A cross frame is needed near the bow of a free-flooding underwater vehicle, three a year. It holds four 25 mm square rails to their places and carries the edges of two curved side panels. From the hull's axis, the rails' middles are 95 mm to each side, their outer faces are 135 mm up and down, and M8 screws come through them toward the level mid-plane. The panels have an inside radius of 220 mm and M4 screws 26° above and below the level on each side. Flat blocks lie against the frame at 135 mm above and below. Cable plugs sit about 55 mm behind it, spread over a 200 mm housing end, and a hand must reach them from the front. No lifting point bears on it, but it keeps the rails spaced while the vehicle hangs from a crane. It stays in sea water with stainless screws in it, and zinc anodes on the rails must protect it through its bolted faces.

The frame ties rails and panels together while leaving its middle open. It is 16 mm aluminium 6061-T6 plate, laser-cut, drilled in a jig and anodised. The faces that meet the rails and panels are masked from the anodising and bedded in conductive jointing paste, so that the anodes reach the frame. That thickness leaves 4 mm of metal on each side of an M8 thread drilled into the edge.

The outline follows the panels at 220 mm radius and is cut flat at 135 mm above and below. Four notches, 25.6 mm wide and 25 mm deep, take the rails with 0.3 mm at each side, so their outer faces end flush with the flats.

The opening joins a 222 mm circle and a 240 × 156 mm rounded rectangle. The circle shows the whole housing end, and the rectangle gives a hand more width. At the top 24 mm of plate remains, and about 9 mm lies between the opening and the ends of the rail-screw holes. M4 threads in the curved edges hold the panels.

The model, in CadQuery:

```python
"""Bay frame."""

from math import cos, radians, sin
import cadquery as cq

Y = cq.Vector(0, 1, 0)
SIDES = (-1, 1)
PITCH = {3: 0.5, 4: 0.7, 5: 0.8, 6: 1, 8: 1.25, 10: 1.5, 12: 1.75, 16: 2}  # ISO 261 coarse


def tapped(at, along, d, length):
    pitch = PITCH[d]
    return at, along, round(d - pitch + 0.01, 1), length + 2.5 * pitch, d, length


def polar(r, angle, z=0):
    return cq.Vector(r * cos(radians(angle)), r * sin(radians(angle)), z)


HULL_R = 225
CORE_Z = 135
RAIL, RAIL_X = 25, 95
RAIL_SEAT = CORE_Z - RAIL
BAY_FRAME_T = 16
PANEL_T = 5
PANEL_SCREW_ANGLE = 26
BAY_FRAME_HOLES = [
    tapped(cq.Vector(s * RAIL_X, k * RAIL_SEAT, BAY_FRAME_T / 2), Y * -k, 8, 18)
    for s in SIDES for k in SIDES
] + [
    tapped(polar(HULL_R - PANEL_T, a + s * PANEL_SCREW_ANGLE, BAY_FRAME_T / 2), polar(-1, a + s * PANEL_SCREW_ANGLE), 4, 11)
    for a in (0, 180) for s in SIDES
]
HOUSING_D = 200


def drill(body, holes):
    for at, along, d, depth, tap, thread in holes:
        r, wall = d / 2, tap / 2
        tool = (
            cq.Workplane("XZ")
            .polyline([(0, 0), (wall, 0), (wall, thread), (r, thread), (r, depth), (0, depth + 0.6 * r)])
            .close()
            .revolve(360, (0, 0, 0), (0, 1, 0))
        )
        place = cq.Plane(origin=at, normal=along).location
        body = body.cut(cq.Workplane(obj=tool.val().moved(place)))
    return body


bow = (
    cq.Workplane("XY")
    .circle(HULL_R - PANEL_T)
    .extrude(BAY_FRAME_T)
    .intersect(cq.Workplane("XY").rect(2 * HULL_R, 2 * CORE_Z).extrude(BAY_FRAME_T))
)
rail_notches = (
    cq.Workplane("XY")
    .rarray(2 * RAIL_X, 2 * CORE_Z, 2, 2)
    .rect(RAIL + 0.6, 2 * RAIL)
    .extrude(BAY_FRAME_T)
)
window = (
    cq.Workplane("XY")
    .rect(240, 156)
    .extrude(BAY_FRAME_T)
    .edges("|Z")
    .fillet(30)
)
# a hand reaches the forward plugs through it
reach = cq.Workplane("XY").circle(HOUSING_D / 2 + 11).extrude(BAY_FRAME_T)

piece = bow.cut(rail_notches).cut(window.union(reach))
result = drill(piece, BAY_FRAME_HOLES)
```
